On a robot's gripper, a two-jaw air clamp stands on a deck that also ties two frame plates together. Measure from the middle of the tool face: x forward, z up. The clamp's underside lies at z 52, with M4 threads at x 54 and 98, y ±15, screwed from below. The rear plate's front face is at x 10, with M4 screws at y −12 and 29, z 47. The side plate's inner face is at y −31, with M4 screws at x 26 and 78, z 47. On the free side, at y 39, a hose clamp needs an M5 at x 28, z 47. Below, the next part begins at z 21. Clamp and box push with up to 60 N, 80 mm above the deck. 1,000 a year, in a splashed shop.

The deck is a plain block, 94 × 70 × 10 mm, milled from 6061-T6 flat bar and anodised. Light metal counts here, since every gram comes off the robot's payload.

The edge threads set the thickness. An M4 in the middle of a 10 mm edge has 3 mm of metal on each side, and the M5 for the hose clamp has 2.5 mm. Threads in two adjoining edges tie the rear and side plates into a stiff corner, which takes the 60 × 0.08 = 4.8 N m from the clamp.

Four Ø4.5 through holes let the clamp's screws come up from below, where there are 21 mm of free height for heads and key. The top stays flat for the clamp's body. No pockets are cut: they would save little mass and add machining.

CAD program (CadQuery, mm):

```python
"""Top plate."""

import cadquery as cq

PITCH = {4: 0.7, 5: 0.8}
FRAME_L, FRAME_HALF, FRAME_HIGH, FRAME_T, DECK_T, BACK_T = 104, 39, 52, 8, 10, 10
WIDE_X = 76
FRAME_IN = FRAME_T - FRAME_HALF
DECK_Z = FRAME_HIGH - DECK_T / 2
SIDE_SCREWS = [(x, 0) for x in (26, 78)]
CORNER_SCREWS = [(0, y) for y in (-12, 29)]  # they close the frame into a box
GRIPPER_CLAMP = (28, FRAME_HALF, DECK_Z)


def tap(part, plane, spots, d, depth):
    """Threaded holes at their major diameter, each with its core drilled two pitches deeper."""
    pitch = PITCH[d]
    part = part.copyWorkplane(plane).pushPoints(spots).hole(d, depth)
    return part.copyWorkplane(plane).pushPoints(spots).hole(d - pitch, depth + 2 * pitch)


plate = cq.Workplane("XY", origin=(BACK_T, FRAME_IN, FRAME_HIGH - DECK_T)).box(
    FRAME_L - BACK_T, FRAME_HALF - FRAME_IN, DECK_T, centered=False
)

# gripper holes
plate = (
    plate.copyWorkplane(cq.Workplane("XY", origin=(WIDE_X, 0, FRAME_HIGH)))
    .rarray(44, 30, 2, 2)
    .hole(4.5)
)

# edge threads
plate = tap(plate, cq.Workplane("XZ", origin=(0, FRAME_IN, DECK_Z)), SIDE_SCREWS, 4, 10)

# corner threads
plate = tap(plate, cq.Workplane("ZY", origin=(BACK_T, 0, DECK_Z)), CORNER_SCREWS, 4, 11)

# clamp screw
plate = tap(plate, cq.Workplane("ZX", origin=GRIPPER_CLAMP), [(0, 0)], 5, 9)

result = plate
```
